Please draw the back and side walls of a control box, 265 wide, 320 high and 190 mm deep including a 20 mm door. Datum: middle of the back's outer face. Top and bottom are separate pieces. The box screws to a plate behind it, 244 x 376 mm, with M6 threads at (±108, ±177), and must come off without being opened. A mounting plate inside stands on four pressed-in standoffs for 7.1 mm holes, at (±108, ±139).

Right wall, as depth from the back and height: a 27 mm socket at (95, 102); 22 mm sockets at (95, 33) and (95, -16); 12 mm fuse holders at (85, -80), (85, -128) and (30, -128). Left wall: hinge nuts for 4.2 mm holes, 160 mm deep, at heights ±100 and ±132. Grinding dust must stay out. 150 a year.

Folding the back and both sides from one blank leaves only the top and bottom to weld. I use 1.5 mm DC01, laser-cut with every hole and then bent twice. At 150 a year that needs no tooling.

The box must come off while shut, so its screws lie outside it. The back runs on above and below as two ears, 236 mm wide and 28 mm high, with 6.6 mm holes for the M6 screws. These ears take up the edges where the top and bottom would have been folded, which is why those are separate pieces.

The sides are 170 mm deep and leave 20 mm for the door. Socket and fuse holes are 0.5 mm over the thread. Standoffs and hinge nuts are pressed into plain holes, since 1.5 mm sheet is too thin to tap. There are no vents, so dust has no way in through these walls.

The part in CadQuery (millimetres):

```python
"""Box shell."""

import cadquery as cq

CLEAR = {3: 3.4, 4: 4.5, 5: 5.5, 6: 6.6, 8: 9, 10: 11, 12: 13.5}  # ISO 273 clearance holes
CLINCH = {3: (4.2, 6.3, 1.5), 4: (5.4, 7.9, 2), 6: (8.7, 11, 4)}  # self-clinching nuts: hole, body across, body high
MOUNT = (244, 376, 6)
BOX_W = 265
BOX_H = 320
BOX_D = 190
BOX_T = 1.5
DOOR_D = 20
EAR_W, EAR_SCREWS = 236, [(x, y) for x in (-108, 108) for y in (-177, 177)]
HINGE_Z = (-116, 116)
HINGE_SCREW_Y = (11, 30)
HINGE_SCREW_Z = 16
HARNESS_AT, MAINS_AT, TRIGGER_AT = (95, 102), (95, 33), (95, -16)  # on the right wall: from the door's face, up
LARGE_PLUG, SMALL_PLUG, FUSE_D = 27, 22, 12
FUSES_AT = [(105, -80), (105, -128), (160, -128)]
CHASSIS_SCREWS = [(x, y) for x in (-108, 108) for y in (-139, 139)]


def tray(x, y, height, t):
    """Bent sheet: a base on z = 0 of outside sizes x and y, and flanges folded up at both x sides at a radius of one thickness."""
    inside = (
        cq.Workplane("XY", origin=(0, 0, t))
        .box(x - 2 * t, y, height - t, centered=(True, True, False))
        .edges("|Y and <Z")
        .fillet(t)
    )
    return (
        cq.Workplane("XY")
        .box(x, y, height, centered=(True, True, False))
        .edges("|Y and <Z")
        .fillet(2 * t)
        .cut(inside)
    )


HINGE_SCREWS = [z + s * HINGE_SCREW_Z for z in HINGE_Z for s in (-1, 1)]


def make_box_shell():  # its back is z = 0
    def wall(points):
        return [(z, BOX_D - y) for y, z in points]

    back = cq.Workplane("XY")
    right = cq.Workplane("YZ", origin=(BOX_W / 2, 0, 0))
    left = cq.Workplane("YZ", origin=(-BOX_W / 2, 0, 0))
    ears = back.rect(EAR_W, MOUNT[1]).extrude(BOX_T).edges("|Z").fillet(3)

    return (
        tray(BOX_W, BOX_H, BOX_D - DOOR_D, BOX_T)
        .union(ears)
        .copyWorkplane(back)
        .pushPoints(EAR_SCREWS)
        .circle(CLEAR[6] / 2)
        .cutBlind(BOX_T)
        .copyWorkplane(back)
        .pushPoints(CHASSIS_SCREWS)
        .circle(7.1 / 2)
        .cutBlind(BOX_T)
        .copyWorkplane(right)
        .pushPoints(wall([HARNESS_AT]))
        .circle((LARGE_PLUG + 0.5) / 2)
        .cutBlind(-BOX_T)
        .copyWorkplane(right)
        .pushPoints(wall([MAINS_AT, TRIGGER_AT]))
        .circle((SMALL_PLUG + 0.5) / 2)
        .cutBlind(-BOX_T)
        .copyWorkplane(right)
        .pushPoints(wall(FUSES_AT))
        .circle((FUSE_D + 0.5) / 2)
        .cutBlind(-BOX_T)
        .copyWorkplane(left)
        .pushPoints(wall([(HINGE_SCREW_Y[1], z) for z in HINGE_SCREWS]))
        .circle(CLINCH[3][0] / 2)
        .cutBlind(BOX_T)
    )


result = make_box_shell()
```
